A small toothed pulley drives the last belt of a robot's roll axis. The belt is a GT3 of 3 mm pitch and 15 mm width, and the pulley at its other end has 60 teeth and must turn three times slower, 73 mm away. This one sits on an 8 mm shaft with a 2 x 2 mm key that stands 0.8 mm proud. A loose flange lies under it and a larger pulley on top, and the three are clamped together along the shaft. At peak the belt pulls 216 N. The drive is enclosed and dry; 120 are required a year.

A third of 60 gives 20 teeth, and so a tip diameter of 18.34 mm. About 150° of belt wraps round it, which keeps eight teeth in mesh under the 216 N.

The neighbours above and below are larger, so they guide the belt. The pulley needs no flanges of its own and stays a plain toothed cylinder: it is turned from bar, and its grooves run out at both ends, where a cutter can enter. It is 16 mm long, so the 15 mm belt keeps 1 mm of side play when the stack is clamped.

The torque is 2.1 N m, which the key takes; a set screw would find no room beside the belt. The broached keyway is 1 mm deep and leaves 2.9 mm of metal under the tooth grooves. Aluminium 6061-T6 is strong enough for that and keeps the turning mass small.

The model, in FreeCAD:

```python
"""Wide pulley."""

import math
import FreeCAD as App
import Part
from FreeCAD import Vector

KEY_W = 2
KEY_SHAFT = 8
KEY_IN_HUB = 1
BELT_PITCH = 3
TOOTH_GROOVE = 2
TOOTH_SINK = 0.25
WIDE_TOOTH_L = 16
TOOTH_MOUTH, MOUTH_OUT = 3, 1  # a wider cut eases the tips of the teeth
TEETH = 20


def tip_d(teeth):
    """Outside diameter of a pulley."""
    return round(teeth * BELT_PITCH / math.pi - 0.76, 2)


def grooves(teeth):
    """The two round cuts that make each groove."""
    cuts = []
    for d, out in ((TOOTH_GROOVE, -TOOTH_SINK), (TOOTH_MOUTH, MOUTH_OUT)):
        cutter = Part.makeCylinder(d / 2, WIDE_TOOTH_L, Vector(tip_d(teeth) / 2 + out, 0, 0))
        cuts += [cutter.rotated(Vector(0, 0, 0), Vector(0, 0, 1), 360 * k / teeth) for k in range(teeth)]
    return cuts


def make_wide_pulley():
    p = Part.makeCylinder(tip_d(TEETH) / 2, WIDE_TOOTH_L)
    for cutter in grooves(TEETH):
        p = p.cut(cutter)
    p = p.cut(Part.makeCylinder(KEY_SHAFT / 2, WIDE_TOOTH_L))
    p = p.cut(Part.makeBox(KEY_SHAFT / 2 + KEY_IN_HUB, KEY_W, WIDE_TOOTH_L, Vector(0, -KEY_W / 2, 0)))
    return p.removeSplitter()


result = make_wide_pulley()
Part.show(result)
```
